A push rod inside a pallet truck's fork drives a rocker through this pin. From the middle outward to each side, the pin passes half of a 20 mm wide eye of the rocker, then a rod cheek with a 20 mm wide bush from 16 to 36 mm, then an outer eye from 38 to 50 mm. All bores are 20 mm H7. The rod pushes with up to 50 kN, and the joint swings through about 64 degrees on every lift. The pin has to go in from the side past an arm whose edge is only 12.3 mm from the pin's axis. The middle eye has an M5 thread that reaches its bore from the unloaded side. Needed: 300 a year.

With three eyes and two cheeks the pin is well supported: each cheek's 25 kN is carried on both sides of it. Bending is greatest near the middle, about 0.19 kN m, which is 280 MPa at a diameter of 19 mm. That and the rubbing in the bushes call for 42CrMo4, turned, hardened and ground.

A normal pin head would be 26 mm across, but only 12.3 mm is free beside the axis, so a head would foul the arm. The pin is therefore a plain cylinder, which also allows it to be ground centreless. It is 100 mm long and ends flush with the outer eyes.

To keep it in place, a groove 7 mm wide and 19 mm in diameter runs round the middle. The point of an M5 set screw in the middle eye stands in it with 1 mm to spare each way. The running diameter is 19.96 mm, and 0.8 mm chamfers lead it into the bushes.

CAD program (CadQuery, mm):

```python
"""Lug pin. Has no head, so that it passes the rocker's arm; a set screw in its groove keeps it."""

import cadquery as cq

PLATE = 12
PIN, PIN_PLAY = 20, 0.04  # f7 pins in H7 bores
GROOVE_D = 19
LEAD_IN = 0.8
ROCKER_W = 124
LUG_PIN_L = ROCKER_W - 2 * PLATE
LUG_GROOVE = 7


def mirrored(corners):
    """Half an outline, followed by its mirror image in y."""
    return [*corners, *[(x, -y) for x, y in corners[::-1]]]


r, g, h = (PIN - PIN_PLAY) / 2, GROOVE_D / 2, LUG_PIN_L / 2

result = (
    cq.Workplane("XZ")
    .polyline(mirrored([(g, LUG_GROOVE / 2), (r, LUG_GROOVE / 2), (r, h - LEAD_IN), (r - LEAD_IN, h), (0, h)]))
    .close()
    .revolve(360, (0, 0, 0), (0, 1, 0))
)
```
